The rear lift motor of a drone sits in the middle of its boom, and the boom goes on behind it to the tail leg. This mount joins both lengths of tube and carries the motor.

Datum: rotor axis and boom axis, y forward, z up. Carbon tubes of 35 x 33 end at y = 40 and y = -40. A 3 mm pin enters the forward one from below at y = 57.5. The motor is 56 across, and its base, with four M4 threads on a 30 mm circle, lies at z = -3. A lamp board 50 across hangs at z = -16 on M3 screws at y = ±18.

The motor's leads and their 13 mm plug, and the lamp's lead, come from the forward tube. The aft tube needs no leads, and rain must not run into it.

A hard landing sends an estimated 40 N m from the tail leg across the mount. The rotor adds 65 N. 40 a year.

The landing decides this part, because 40 N m has to cross the cut-out where the motor sits. I turn it from 6061-T6 bar to 35 mm, with a spigot of 32.9 x 35 at each end, and mill the seat.

What remains under the motor is a T: a shelf 5 mm thick on a keel 12 wide and 8 deep. Its weakest section is at a lamp screw's hole, with about 330 mm³. That makes some 120 MPa, against about 275 MPa of yield. The corners where shelf meets wall have R3, since a sharp one would start a crack.

The spigots are bored 30 mm to save weight, but the bores stop 5 mm short of the shelf's walls. Run through, they would leave only a 2.5 mm crescent there. On the forward side a 22 mm throat passes the 13 mm plug and the leads. It runs 3 mm into the shelf, where it cuts away the middle of the R3. A sharp end there would start the same crack, so the throat's own corner has R1, which the boring tool leaves. The aft bore stays blind and keeps the rain out.

The model, in CadQuery:

```python
"""Rear mount. Here y runs forward, so the throat opens to the forward tube."""

import cadquery as cq

BOOM_D = 35
SPIGOT_D = 32.9
SPIGOT_L = 35
SPIGOT_CHAMFER = 0.6
BOOM_PIN = (3, 4)
BOOM_PIN_AT = SPIGOT_L / 2
MOUNT_SHOULDER = 40
MOUNT_NOTCH = 30
MOUNT_BORE = 30
MOUNT_FLOOR = 27
FLAT_L = 44
FLAT_W = 12
REAR_SHELF_R, REAR_BORE_END, THROAT_D, THROAT_R = 3, 35, 22, 1  # the rear mount carries the tail leg: its bores stop short of the shelf, the aft one blind against rain, and only a throat passes the leads
SHELF_Z, SHELF_T, KEEL_Z, KEEL_W, LAMP_SCREW_Y, LAMP_LEAD_Y, LAMP_LEAD_HOLE_D = -3, 5, -16, 12, 18, 24.5, 6
LAMP_BOARD_D = 50
MOTOR_PCD = 30
CLEARANCE = {2: 2.4, 2.2: 2.5, 2.9: 3.2, 3: 3.4, 4: 4.5}

MOUNT_PIN_Y = MOUNT_SHOULDER + BOOM_PIN_AT


def spigot(shoulder, bore):
    """The outline of a spigot for a boom tube, from its shoulder to its bore."""
    end, r = shoulder + SPIGOT_L, SPIGOT_D / 2
    return [(BOOM_D / 2, shoulder), (r, shoulder), (r, end - SPIGOT_CHAMFER), (r - SPIGOT_CHAMFER, end), (bore / 2, end)]


def other_end(outline):
    return [(r, -y) for r, y in reversed(outline)]


def motor_shelf(bar, corner):
    """Mills a round bar down to the shelf that carries a motor, with a keel below for the lamp."""
    notch = (
        cq.Workplane("XY", origin=(0, 0, SHELF_Z))
        .box(2 * BOOM_D, 2 * MOUNT_NOTCH, BOOM_D, centered=(True, True, False))
        .edges("|X and <Z")
        .fillet(corner)
    )
    underside = cq.Workplane("XY", origin=(0, 0, -BOOM_D)).box(
        BOOM_D + 2, LAMP_BOARD_D + 2, KEEL_Z + BOOM_D, centered=(True, True, False)
    )
    flats = (
        cq.Workplane("XY", origin=(0, 0, SHELF_Z - SHELF_T))
        .rarray(KEEL_W + FLAT_W, 1, 2, 1)
        .slot2D(FLAT_L, FLAT_W, 90)
        .extrude(-BOOM_D)
    )
    motor_holes = (
        cq.Workplane("XY")
        .polarArray(MOTOR_PCD / 2, 45, 360, 4)
        .circle(CLEARANCE[4] / 2)
        .extrude(-BOOM_D)
    )
    lamp_holes = (
        cq.Workplane("XY")
        .pushPoints([(0, LAMP_SCREW_Y), (0, -LAMP_SCREW_Y)])
        .circle(3 / 2)
        .extrude(-BOOM_D)
    )
    lead_hole = cq.Workplane("XY").center(0, LAMP_LEAD_Y).circle(LAMP_LEAD_HOLE_D / 2).extrude(-BOOM_D)
    pin_hole = cq.Workplane("XY").center(0, MOUNT_PIN_Y).circle(BOOM_PIN[0] / 2).extrude(-BOOM_D)
    return (
        bar.cut(notch)
        .cut(underside)
        .cut(flats)
        .cut(motor_holes)
        .cut(lamp_holes)
        .cut(lead_hole)
        .cut(pin_hole)
    )


end = [*spigot(MOUNT_SHOULDER, MOUNT_BORE), (MOUNT_BORE / 2, REAR_BORE_END), (0, REAR_BORE_END)]
bar = cq.Workplane("XY").polyline(other_end(end) + end).close().revolve(360, (0, 0, 0), (0, 1, 0))
throat = (
    cq.Workplane("XZ", origin=(0, MOUNT_FLOOR, 0))
    .circle(THROAT_D / 2)
    .extrude(MOUNT_FLOOR - REAR_BORE_END)
    .faces("<Y")
    .edges()
    .fillet(THROAT_R)  # no sharp corner where the throat ends in the shelf
)

result = motor_shelf(bar.cut(throat), REAR_SHELF_R)
```
